Please draw the support for a client's head in an automatic wash basin.

The head lies on a soft pad, 110 mm across the bed and 35 mm along it. The pad's underside must be 170 mm above the sealing pads on the basin floor. Two M8 bolts, 200 mm apart across the bed and centred under the pad, already pass through floor and sealing pads, and can hold the support too. Each sealing pad is centred on its bolt, 35 mm along the bed and 31 mm across it, and 1.6 mm thick once squeezed. The base of a water pipe begins 37 mm from the bolts' line, on the neck side.

Water jets reach the back of the head from both sides and from below, so cover as little of it as you can. The head weighs up to 100 N, and it rolls. Everything is wet with shampoo, and staff wipe it down between clients. 600 a year.

To leave the hair open to the jets, the support should be no wider than the pad. A single strap does that: 35 × 5 mm stainless flat bar, bent four times into a saddle with two feet, drilled and polished. There is no weld to hold soap. But each foot reaches inward past its sealing pad, and leaves a slit 1.6 mm high and about 15 mm deep before the bend, where soap stays and no cloth reaches. Before this is made, the sealing pads must grow from 31 to 46 mm across the bed, all of it toward the middle, to fill the slit.

The top is 130 mm over the bends. The outer radii of 10 mm leave 110 mm flat, exactly the pad's length. The feet run out to 116 mm from the middle, with a 9 mm hole at 100 mm for each bolt. Half the strap's width is 17.5 mm, so it clears the water pipe by about 19 mm.

100 N in the middle of the top gives at most 100 × 125 / 4 = 3.1 N m. With a section modulus of 146 mm³ that is 21 MPa. A rolling head that pushes 50 N sideways bends the legs to about 29 MPa at most. Stainless 304 takes both easily.

The part in FreeCAD (millimetres):

```python
"""Head rest. A narrow saddle, which leaves the back of the head open to the jets on both sides.

X runs along the bed toward the neck, Y across it. The feet stand on the sealing pads at z = 445.1, and the bolts' line is at x = 412.
"""

import FreeCAD as App
import Part
from FreeCAD import Vector

FLOOR_Z = 440
BASIN_T = 3.5
ARM_Y = 100
BASIN_BOLT_XS = (255, 412)
STOUT_T = 5
GASKET_GAP = 1.6
BASIN_FLOOR = FLOOR_Z + BASIN_T
ON_GASKET = BASIN_FLOOR + GASKET_GAP
REST_X = BASIN_BOLT_XS[1]
REST_Z = 615
REST_L = 35
REST_W = 110
CLEAR = {3: 3.4, 4: 4.5, 5: 5.5, 6: 6.6, 8: 9}
Z = Vector(0, 0, 1)
SIDES = (-1, 1)


def round_corners(shape, corners, radius):
    """Fillet the edges along X whose middles are at the given (y, z) corners."""
    places = [Vector(REST_X, y, z) for y, z in corners]
    edges = [e for e in shape.Edges if any(e.CenterOfMass.distanceToPoint(p) < 0.001 for p in places)]
    return shape.makeFillet(radius, edges)


BASIN_BOLTS = [(x, s * ARM_Y) for x in BASIN_BOLT_XS for s in SIDES]
REST_TOE, REST_FOOT, REST_LEG, REST_TOP = ARM_Y + 16, ON_GASKET + STOUT_T / 2, REST_W / 2 + STOUT_T * 1.5, REST_Z - STOUT_T / 2  # the middle line of its bar

# The two sides of the bar, half its thickness from the middle line
half = STOUT_T / 2
foot_low, foot_high = REST_FOOT - half, REST_FOOT + half
leg_in, leg_out = REST_LEG - half, REST_LEG + half
top_low, top_high = REST_TOP - half, REST_TOP + half

section = [
    (-REST_TOE, foot_low),
    (-leg_in, foot_low),
    (-leg_in, top_low),
    (leg_in, top_low),
    (leg_in, foot_low),
    (REST_TOE, foot_low),
    (REST_TOE, foot_high),
    (leg_out, foot_high),
    (leg_out, top_high),
    (-leg_out, top_high),
    (-leg_out, foot_high),
    (-REST_TOE, foot_high),
]
points = [Vector(REST_X - REST_L / 2, y, z) for y, z in section]
rest = Part.Face(Part.makePolygon(points + points[:1])).extrude(Vector(REST_L, 0, 0))

# The bends: inside radius STOUT_T, outside radius one thickness more
rest = round_corners(rest, [(s * y, z) for s in SIDES for y, z in ((leg_out, foot_high), (leg_in, top_low))], STOUT_T)
rest = round_corners(rest, [(s * y, z) for s in SIDES for y, z in ((leg_in, foot_low), (leg_out, top_high))], 2 * STOUT_T)

for x, y in BASIN_BOLTS[2:]:
    rest = rest.cut(Part.makeCylinder(CLEAR[8] / 2, STOUT_T, Vector(x, y, ON_GASKET), Z))

result = rest
Part.show(result)
```
